Roof over the chain of a driven wheel, closing a trough-shaped guard from above. 10 a year, in wet and detergent; a hand may lean on it.

- Datum: wheel axle and the wheel's middle plane. Distances are positive toward the drive.
- Guard wall: 15 to 16.5 mm from the middle plane. An upright slot 62 mm wide, centred at -3 mm and open at the top, lets the wall up over the shaft.
- A 38.1 mm collar on the shaft passes through that slot. Chain adjustment moves it from +6 to -12 mm.
- Chassis rail: inner face 64 mm from the middle plane, top 176 mm above the axle.
- Guard's end wall: inner face at -83.5 mm.
- Chain: its top is 126 mm above the axle at 85 mm and 242 mm at 287 mm.
- Removable cover over the drive: starts at 290 mm, top 306 mm above the axle.
- Side plate: 1.52 mm sheet, welded to the rail's inner face before the roof goes on. It rises above the rail from 92 mm to the drive cover, and its upper edge follows the underside of the roof.

Two openings need closing: the top of the guard, and the slot above the shaft. One folded piece of 1.52 mm 304 sheet does both.

The strip runs level from the guard's end wall, 3 mm below the rail's top, then rises at 32.5 degrees to the drive cover. It stays more than 40 mm above the chain. It is 44 mm wide, from the plane of the rail's inner face to 3 mm short of the guard wall. That gap lets the guard come down without touching the roof. The level part is welded to the rail. The rising part lies above the rail and is welded to the side plate, which carries it and closes the side toward the chain. The upper end stops 3 mm before the removable cover for the same reason.

A tongue is folded down in the plane of the guard wall. It is 56 mm wide in the 62 mm slot, so 3 mm stays free on each side, and it ends 3 mm above the shaft's collar. The collar can then travel its full adjustment beneath it.

The part in FreeCAD (millimetres):

```python
"""Front chain roof. The wheel's axle is at x = 0, z = 280, and the drive lies toward -x; y is measured from the wheel's middle plane. The tray is the removable cover over the drive."""

import math
import FreeCAD as App
import Part
from FreeCAD import Vector

SKIN = 1.52
RAIL_TUBE_W, RAIL_TUBE_H = 76.2, 38.1
RAIL_Y = 83
RAIL_BOTTOM = 380
RAIL_TOP = RAIL_BOTTOM + RAIL_TUBE_W
INSIDE = RAIL_Y - RAIL_TUBE_H / 2
WHEEL_D = 560
AXLE_Z = WHEEL_D / 2
TAKE_UP = (-6, 12)  # travel of an axle away from the drive; more than it needs for two links to be taken out of its chain
SPACER_D = 38.1
TROUGH_R = 85
TROUGH_GAP = 3
TROUGH_Y = 15  # the front guard leaves no room for a finger beside its wheel
CHAIN_ROOF_Z, CHAIN_ROOF_KNEE = RAIL_TOP - 3, -85  # a roof closes each guard from above, and rises from its knee to the tray
TRAY_X = (-860, -290)
TRAY_TOP = 586
FOLD_R = 2


def outline(corners):
    """The face of a polygon, from the point and the radius of each corner."""
    bends = []
    for i, (p, radius) in enumerate(corners):
        if radius == 0:
            bends.append((p, None, p))
            continue
        a = (corners[i - 1][0] - p).normalize()
        b = (corners[(i + 1) % len(corners)][0] - p).normalize()
        half = a.getAngle(b) / 2
        reach = radius / math.tan(half)
        middle = p + (a + b).normalize() * (radius / math.sin(half) - radius)
        bends.append((p + a * reach, middle, p + b * reach))
    edges = []
    for (start, middle, stop), following in zip(bends, bends[1:] + bends[:1]):
        if middle is not None:
            edges.append(Part.Arc(start, middle, stop).toShape())
        edges.append(Part.LineSegment(stop, following[0]).toShape())
    return Part.Face(Part.Wire(edges))


def beside(points, gap, axis):
    """The polyline that runs at a distance to the right of another, seen with the axis toward the viewer."""
    normals = [(b - a).normalize().cross(axis) for a, b in zip(points, points[1:])]
    return [p + (m + n) * (gap / (1 + m.dot(n))) for p, m, n in zip(points, normals[:1] + normals, normals + normals[-1:])]


def folded(line, thick, radius, axis):
    """The section of a folded sheet. The metal lies to the right of the line, seen with the axis toward the viewer; radius is the inside one."""
    right = [(b - a).cross(c - b).dot(axis) < 0 for a, b, c in zip(line, line[1:], line[2:])]
    other = beside(line, thick, axis)
    near = [(line[0], 0), *((p, radius + thick * r) for p, r in zip(line[1:], right)), (line[-1], 0)]
    far = [(other[0], 0), *((p, radius + thick * (not r)) for p, r in zip(other[1:], right)), (other[-1], 0)]
    return outline(near + far[::-1])


def toward_drive(distance):
    """The x that lies so far from the wheel's axle toward the drive."""
    return -distance


def slot_wide(d):
    """Of the slot in a guard that clears a hub of this diameter over the whole take-up."""
    return d + 2 * TROUGH_GAP + TAKE_UP[1] - TAKE_UP[0]


CHAIN_ROOF_END = (TRAY_X[1] + TROUGH_GAP, TRAY_TOP - 4)
TROUGH_HUB = SPACER_D  # what passes through the guard's wall

wall, hub = TROUGH_Y, TROUGH_HUB
edge = wall + SKIN + TROUGH_GAP

# The upper face of the roof seen from the side, from the tray to behind its sprocket
roof_line = [
    Vector(CHAIN_ROOF_END[0], edge, CHAIN_ROOF_END[1]),
    Vector(CHAIN_ROOF_KNEE, edge, CHAIN_ROOF_Z),
    Vector(toward_drive(TROUGH_GAP + SKIN - TROUGH_R), edge, CHAIN_ROOF_Z),
]
roof = folded(roof_line, SKIN, FOLD_R, Vector(0, -1, 0)).extrude(Vector(0, INSIDE - edge, 0))

# The tab that hangs from the roof beside the guard's wall
tab_wide = slot_wide(hub) - 2 * TROUGH_GAP
tab_x = toward_drive(-sum(TAKE_UP) / 2) - tab_wide / 2
tab_line = [
    Vector(tab_x, wall, AXLE_Z + hub / 2 + TROUGH_GAP),
    Vector(tab_x, wall, CHAIN_ROOF_Z),
    Vector(tab_x, edge + 5, CHAIN_ROOF_Z),
]
tab = folded(tab_line, SKIN, FOLD_R, Vector(1, 0, 0)).extrude(Vector(tab_wide, 0, 0))

strip = roof.fuse(tab).removeSplitter()

result = strip
Part.show(result)
```
